- Stiffens the corner where a grapple's tine meets its root tube, against sideways bending.
- Tine: 8 mm plate, at least 80 mm wide here, standing square to the tube.
- Root tube: 45 mm outside diameter. The part sits in the corner between the tine's inner face and the tube.
- Load: 0.6 kN sideways at the tine's tip, about 400 mm from the tube. Ignore any help from other cross members.
- Logs slide past it, so nothing may hook them.
- Outdoors, wet and dirty.
- Each grapple has four such corners: 1,200 a year.

A side load of 0.6 kN at 400 mm puts 0.24 kN m into the tine's root. An 80 mm strip of 8 mm plate alone would see about 280 MPa right beside its weld to the tube, where a crack would cost the whole tine. A rib standing on the plate makes it a T. With the rib 40 mm deep at the tube, the stress there falls to about 50 MPa.

The rib is laser-cut from 8 mm S355, as thick as the tine it is welded to. It runs 98 mm along the tine and tapers from 40 mm to 4, so the stiffness fades out instead of ending in a step, and logs slide over the slope. The price is that the peak moves out to the rib's thin end: about 310 MPa, below yield, but to be tested for cracks under repeated load. The inner corner is cut off by 6 mm, which keeps it clear of the weld between tine and tube. The part is flat and the same on both faces, so one shape serves all four corners.

CAD program (CadQuery, mm):

```python
"""Jaw gusset."""

import cadquery as cq

GUSSET_T = 8
GUSSET_L = 98
GUSSET_W = 40
GUSSET_TOE = 4

gusset = (
    cq.Workplane("XY")
    .polyline([(0, 6), (6, 0), (GUSSET_L, 0), (GUSSET_L, GUSSET_TOE), (6, GUSSET_W), (0, GUSSET_W)])
    .close()
    .extrude(GUSSET_T / 2, both=True)
    .edges(cq.selectors.NearestToPointSelector((GUSSET_L, GUSSET_TOE, 0)))
    .fillet(2)
    .edges(cq.selectors.NearestToPointSelector((6, GUSSET_W, 0)))
    .fillet(3)
)

result = gusset
```
